The rear cover of a splash-proof servo houses motor end and board, and carries the free pivot of a U bracket. Datum: middle of the outer face, z inward, x toward the motor.

- Case lip: 38.2 × 18.2 mm, R0.9, z = 10 to 11.5. A 0.8 mm cord round its foot needs 20% squeeze.
- Motor, x = 10: 17 mm across, rim at z = 3.15, middle and terminals to z = 1.4.
- Board: 19.7 × 15.6 mm, x = -18 to 1.7, outer face at z = 11; must not lift.
- Pivot disc, x = -10: bore 6 mm, 3.2 mm long, running 0.5 mm off the face; 12 N. M3 washer, 2.9 × 8 screw.
- Grommet at x = -19.3, on the lip: neck 5.3 × 2.8 mm. Its foot, outside the lip, reaches to z = 10.87 and presses the cord where the cover is notched.
- Four case screws (±17.4, ±7.4): 2 mm, heads 4.4 mm at z = 1.6, with 0.5 mm rings.
- Bracket screws, 2.2 × 8, (2, ±7.3): 64 N.
- 100,000 a year.

The motor's middle reaches to 1.4 mm from the outer face. A 1.2 mm floor clears it by 0.2 mm, so the cover is a tray 11.05 mm high, 0.45 mm short of the case's shoulder, moulded in PA6-GF30.

The hollow is round at the motor, 17.7 mm at its mouth, and leaves solid corners under the screw heads. Ledges 1.6 mm deep at both ends sink those heads, and the inside floor steps with them. Small counterbores hold the sealing rings.

The pivot is a moulded boss, 5.8 mm across and 3.95 mm high. It stands 0.25 mm above the disc, so the washer clamps the boss and the disc stays free. Its pilot is blind, as are those of the bracket, so none needs a seal.

Four ribs end 0.1 mm from the board and hold it down. The notch is 0.3 mm lower than the grommet's neck and squeezes it. A bevel in the skirt wedges the cord into 0.63 mm, a squeeze of 21%.

The part in CadQuery (millimetres):

```python
"""Rear cover. Origin: middle of the outer face, the idler boss toward -z"""

import math
import cadquery as cq


class Gear:
    """Involute spur teeth."""

    def __init__(self, module, teeth):
        self.module = module
        self.teeth = teeth

    @property
    def pitch_r(self):
        return self.module * self.teeth / 2


LENGTH, WIDTH, CORNER_R = 40, 20, 1.8
REAR_COVER_H = 11.5
LIP_H, LIP_IN = 1.5, 0.9
CASE_WALL = 1.5
SCREW_X, SCREW_Y, PASSAGE_D = 17.4, 7.4, 2.2
ROOM_L = 37.1
ROOM_W = 17.1
LEAD_IN = 0.2
DRAFT, RIB_DRAFT = 0.75, 0.5
RAMP = 0.7
COVER_EDGE_R = 0.4
REAR_PLATEAU_X = 14.4
REAR_LEDGE_H = 1.6
REAR_WALL = 1.2
MOTOR_ROOM_D = 17.7
SKIRT_PLAY, SKIRT_LAND, SEAM_GAP = 0.2, 0.2, 0.45
CRUSH_W, CRUSH, CRUSH_PITCH_X, CRUSH_PITCH_Y = 1.5, 0.04, 14, 10  # ribs in the skirt centre it on the lip
GLAND_H = 0.8
CORNER_BOSS_R = 2
RING_SEAT_D = 2.8
RING_SEAT_H = 0.75
BRACKET_PILOT, BRACKET_DEPTH, BRACKET_BOSS_R = 1.8, 6.5, 2.2
REAR_BRACKET_X = 2
BRACKET_Y = 7.3
THIRD_PINION, OUTPUT_WHEEL = Gear(0.5, 11), Gear(0.5, 32)
MOTOR_X, CENTRES = 10, 9.25
CENTRE_X = MOTOR_X - CENTRES
OUTPUT_X = CENTRE_X - THIRD_PINION.pitch_r - OUTPUT_WHEEL.pitch_r
DISC_HUB_D = 8.5
DISC_GAP = 0.5
IDLER_DISC_H = 3.2
IDLER_D = 5.8
IDLER_PLAY = 0.25
IDLER_PILOT = 2.4
IDLER_PILOT_L = 8.2
IDLER_BOSS_H = DISC_GAP + IDLER_DISC_H + IDLER_PLAY
BOARD_W = 15.6
BOARD_T = 1
BOARD_SUNK = 2
BOARD_PLAY = 0.1
BOARD_RIBS_X, BOARD_RIB_T, BOARD_RIB_W = (-12.9, 1.3), 0.8, 1.4  # over the board's long edges
GROMMET_NECK_W = 5.3
GROMMET_NECK_H = 2.8
GROMMET_SQUEEZE = 0.3
CORNERS = [(sx * SCREW_X, sy * SCREW_Y) for sx in (-1, 1) for sy in (-1, 1)]


def level(z):
    return cq.Workplane("XY", origin=(0, 0, z))


def rounded(length, width, radius):
    return cq.Sketch().rect(length, width).vertices().fillet(radius)


def lip_outline(less=0):
    return rounded(LENGTH - 2 * LIP_IN - less, WIDTH - 2 * LIP_IN - less, CORNER_R - LIP_IN - less / 2)


def end_steps(points):
    """A profile in XZ, cut across the full width at both ends"""
    return cq.Workplane("XZ").polyline(points).close().extrude(WIDTH, both=True).mirror("YZ", union=True)


def cover_blank(height, plateau_x, ledge_h):
    """A drafted block with two end ledges and a skirt. Origin: middle of the outer face."""
    edge, shelf = height - SEAM_GAP, height - LIP_H
    rib_x, rib_y = (size / 2 - LIP_IN - CRUSH + SKIRT_PLAY / 2 for size in (LENGTH, WIDTH))
    blank = (
        level(edge)
        .placeSketch(rounded(LENGTH, WIDTH, CORNER_R))
        .extrude(-edge, taper=DRAFT)
        .cut(end_steps([(plateau_x, 0), (LENGTH, 0), (LENGTH, ledge_h), (plateau_x + RAMP, ledge_h)]))
        .edges(cq.selectors.BoxSelector((-LENGTH, -WIDTH, -0.01), (LENGTH, WIDTH, ledge_h + 0.01)))
        .fillet(COVER_EDGE_R)
    )
    # the shelf seats hard on the lip, which sets the gasket's squeeze
    blank = blank.cut(level(edge).placeSketch(lip_outline(-SKIRT_PLAY)).extrude(shelf - edge))
    # its bevel wedges the gasket against lip and shoulder
    bevel_w, bevel_h = LIP_IN - SKIRT_PLAY / 2 - SKIRT_LAND, GLAND_H - SEAM_GAP
    bevel = (
        level(edge)
        .placeSketch(
            lip_outline(-SKIRT_PLAY - 2 * bevel_w),
            lip_outline(-SKIRT_PLAY).moved(cq.Location(cq.Vector(0, 0, -bevel_h))),
        )
        .loft(ruled=True)
    )
    blank = blank.cut(bevel)
    # crush ribs
    crush_h = LIP_H - GLAND_H - 0.05
    return blank.union(
        level(shelf).rarray(CRUSH_PITCH_X, 2 * rib_y, 3, 2).rect(CRUSH_W, SKIRT_PLAY).extrude(crush_h)
    ).union(
        level(shelf).rarray(2 * rib_x, CRUSH_PITCH_Y, 2, 2).rect(SKIRT_PLAY, CRUSH_W).extrude(crush_h)
    )


def grommet_notch():
    """The rear cover's notch, which squeezes the grommet's neck onto the lead and the lip"""
    bottom = REAR_COVER_H - LIP_H - GROMMET_NECK_H + GROMMET_SQUEEZE
    height = LIP_H + GROMMET_NECK_H
    top_w = (GROMMET_NECK_W - GROMMET_SQUEEZE / 3) / 2
    bottom_w = top_w - height / math.tan(math.radians(89))
    return (
        cq.Workplane("YZ", origin=(-LENGTH / 2, 0, 0))
        .polyline([(-bottom_w, bottom), (bottom_w, bottom), (top_w, bottom + height), (-top_w, bottom + height)])
        .close()
        .extrude(CASE_WALL)
    )


def rear_room():
    """The hollow of the rear cover: round at the motor, with solid corners under the four screw heads"""
    shelf, bay_x, bay_y = REAR_COVER_H - LIP_H, ROOM_L / 2 + 0.1, ROOM_W / 2 + 0.1
    boss_x, boss_y = CORNER_BOSS_R - SCREW_X, SCREW_Y - CORNER_BOSS_R
    mid = CORNER_BOSS_R * math.sqrt(0.5)
    bay = (
        level(shelf)
        .moveTo(MOTOR_X, -bay_y)
        .lineTo(boss_x, -bay_y)
        .lineTo(boss_x, -SCREW_Y)
        .threePointArc((-SCREW_X + mid, -SCREW_Y + mid), (-SCREW_X, -boss_y))
        .lineTo(-bay_x, -boss_y)
        .lineTo(-bay_x, boss_y)
        .lineTo(-SCREW_X, boss_y)
        .threePointArc((-SCREW_X + mid, SCREW_Y - mid), (boss_x, SCREW_Y))
        .lineTo(boss_x, bay_y)
        .lineTo(MOTOR_X, bay_y)
        .close()
        .extrude(REAR_WALL - shelf, taper=DRAFT)
    )
    motor = level(shelf).center(MOTOR_X, 0).circle(MOTOR_ROOM_D / 2).extrude(REAR_WALL - shelf, taper=DRAFT)
    # the floor steps with the ledges
    step_x, end_floor = REAR_PLATEAU_X - 0.8, REAR_LEDGE_H + REAR_WALL
    steps = end_steps([(step_x - RAMP, 0), (LENGTH, 0), (LENGTH, end_floor), (step_x + RAMP / 2, end_floor)])
    return bay.union(motor).cut(steps)


shelf, room, notch = REAR_COVER_H - LIP_H, rear_room(), grommet_notch()
board_top = shelf + BOARD_SUNK - BOARD_T - BOARD_PLAY
for_bracket = [(REAR_BRACKET_X, side * BRACKET_Y) for side in (-1, 1)]

cover = cover_blank(REAR_COVER_H, REAR_PLATEAU_X, REAR_LEDGE_H).cut(room)

for top, apart in ((board_top, BOARD_W - 0.2), (shelf, ROOM_W)):  # four ribs keep the board from lifting
    rib_h = top - REAR_WALL / 2
    spread = 2 * rib_h * math.tan(math.radians(RIB_DRAFT))
    cover = cover.union(
        level(REAR_WALL / 2)
        .pushPoints([(x, side * apart / 2) for x in BOARD_RIBS_X for side in (-1, 1)])
        .rect(BOARD_RIB_T + spread, BOARD_RIB_W + spread)
        .extrude(rib_h, taper=RIB_DRAFT)
    )

# bosses for the fixed bracket, between board and motor
cover = cover.union(
    level(REAR_WALL)
    .pushPoints(for_bracket)
    .circle(BRACKET_BOSS_R - 0.2)
    .extrude(BRACKET_DEPTH + 1 - REAR_WALL, taper=DRAFT)
)
cover = (
    cover.faces("<Z")
    .workplane(origin=(0, 0, 0))
    .pushPoints(for_bracket)
    .cskHole(BRACKET_PILOT, BRACKET_PILOT + 2 * LEAD_IN, 90, depth=BRACKET_DEPTH)
)

# idler pivot, in line with the output
idler_top = IDLER_PILOT_L - IDLER_BOSS_H + REAR_WALL
idler = (
    cq.Workplane("XZ", origin=(OUTPUT_X, 0, 0))
    .polyline([
        (0, -IDLER_BOSS_H),
        (IDLER_D / 2 - LEAD_IN, -IDLER_BOSS_H),
        (IDLER_D / 2, -IDLER_BOSS_H + LEAD_IN),
        (IDLER_D / 2, -DISC_GAP),
        (DISC_HUB_D / 2, -DISC_GAP),
        (DISC_HUB_D / 2, 0),
        (IDLER_D / 2 + 0.2, 0),
        (IDLER_D / 2, idler_top),
        (0, idler_top),
    ])
    .close()
    .revolve(360, (0, 0, 0), (0, 1, 0))
)
cover = cover.union(idler).cut(
    level(-IDLER_BOSS_H).center(OUTPUT_X, 0).circle(IDLER_PILOT / 2).extrude(IDLER_PILOT_L)
)

cover = (
    cover
    .cut(level(REAR_LEDGE_H).pushPoints(CORNERS).circle(RING_SEAT_D / 2).extrude(RING_SEAT_H))
    .cut(level(REAR_LEDGE_H).pushPoints(CORNERS).circle(PASSAGE_D / 2).extrude(shelf - REAR_LEDGE_H))
    .cut(notch)
)

result = cover
```
